- Keeps seawater out of an autopilot's control box where six push keys pass through its face.
- Datum: middle of the key field, on the circuit board's top; z runs toward the face. Keys stand at x ±13 and y 23, 1.5 and −23 mm.
- The face's inner side is at z 10. A frame on it, 50.2 × 70.2 mm inside with corners of R6.1, stands 3 mm down.
- Each key has a land 15 mm across at z 7.7. A 15 mm collar with a 12.7 mm spigot is cemented on from below, and leaves a gap of 1.2 mm under the land.
- Keys move 1 mm down and 0.3 up.
- Under each key is a switch 12 mm square. Pairs of soldered pins, 3.96 mm apart in x, stand 1.8 mm up at (−17, −11) and (13, −11).
- Breaking waves press on the seal, and trapped air must be able to move.
- 5,000 a year.

Six separate seals would mean six glue joints, so I make one tray, pressed in neoprene, which stands salt water and flexes for years. Its 50 × 70 mm rim is glued into the frame and reaches down to the level of the board's top.

A web 0.8 mm thick carries the keys. At its narrowest it is 2.65 mm wide between bead and wall; 1 mm of travel stretches that by about 7%. Round each hole hangs a bead 1.6 mm high, which the collar closes to 1.2, a squeeze of a quarter. The hole is 12.4 mm, so it grips the 12.7 spigot. The beads hang below the web, which leaves the wet side smooth.

A wave would push so thin a web down on the switches. Ribs of 1.5 mm between the keys stand on the board and carry it. The cross ribs have notches 8 mm wide and 2.8 high, which clear the soldered pins and let air pass between the rows.

CAD program (CadQuery, mm):

```python
"""Key seal. The brief's datum, the middle of the key field, lies at x -24, y 1 here; z is the same."""

import cadquery as cq

RIB_T = 1.5
KEY_X, COURSE_Y, MODE_Y = (-37, -11), (24, 2.5), -22
KEY_TRAVEL = 1
KEY_COLLAR_L = 2
BEAD_D = 14.7
BEAD_BORE = 12.4
BEAD_H = 1.6
BEAD_FITTED = 1.2
COURSE_KEYS = [(x, y) for y in COURSE_Y for x in KEY_X]
MODE_KEYS = [(x, MODE_Y) for x in KEY_X]
KEYS = COURSE_KEYS + MODE_KEYS
POT_FRONT = 10
SWITCH_BODY = 3.5
KEY_FOOT = SWITCH_BODY + KEY_TRAVEL
TRAY_AT, TRAY_W, TRAY_H, TRAY_CORNER, TRAY_WALL, WEB_T, TRAY_NOTCH_W, TRAY_NOTCH_H = (-24, 1), 50, 70, 6, 2, 0.8, 8, 2.8
WEB_TOP = KEY_FOOT + KEY_COLLAR_L + BEAD_FITTED  # the keys' lands lie on it; the beads hang under it, so that its wet side is smooth
SUPPLY_AT = (-41, -10)
MOTOR_AT = (-11, -10)


def tray_block(z, height, grow=0.0):
    outline = cq.Sketch().rect(TRAY_W + 2 * grow, TRAY_H + 2 * grow).vertices().fillet(TRAY_CORNER + grow)
    return cq.Workplane("XY", origin=(*TRAY_AT, z)).placeSketch(outline).extrude(height)


rows = (*COURSE_Y, MODE_Y)
ribs = [(upper + lower) / 2 for upper, lower in zip(rows, rows[1:])]

# a cell for each key
long_rib = cq.Workplane("XY").pushPoints([TRAY_AT]).rect(RIB_T, TRAY_H - TRAY_WALL).extrude(WEB_TOP)
cross_ribs = (
    cq.Workplane("XY")
    .pushPoints([(TRAY_AT[0], y) for y in ribs])
    .rect(TRAY_W - TRAY_WALL, RIB_T)
    .extrude(WEB_TOP)
)
notches = (
    cq.Workplane("XY")
    .pushPoints([(x, y) for x, _ in (SUPPLY_AT, MOTOR_AT) for y in ribs])
    .rect(TRAY_NOTCH_W, 2 * RIB_T)
    .extrude(TRAY_NOTCH_H)
)
wall = tray_block(0, POT_FRONT).cut(tray_block(0, POT_FRONT, -TRAY_WALL))
web = tray_block(WEB_TOP, -WEB_T, -TRAY_WALL / 2)  # the web flexes with the keys

under_web = cq.Workplane("XY", origin=(0, 0, WEB_TOP - BEAD_H))
beads = under_web.pushPoints(KEYS).circle(BEAD_D / 2).extrude(BEAD_H)
bores = under_web.pushPoints(KEYS).circle(BEAD_BORE / 2).extrude(BEAD_H)

result = long_rib.union(cross_ribs).cut(notches).union(wall).union(web).union(beads).cut(bores)
```
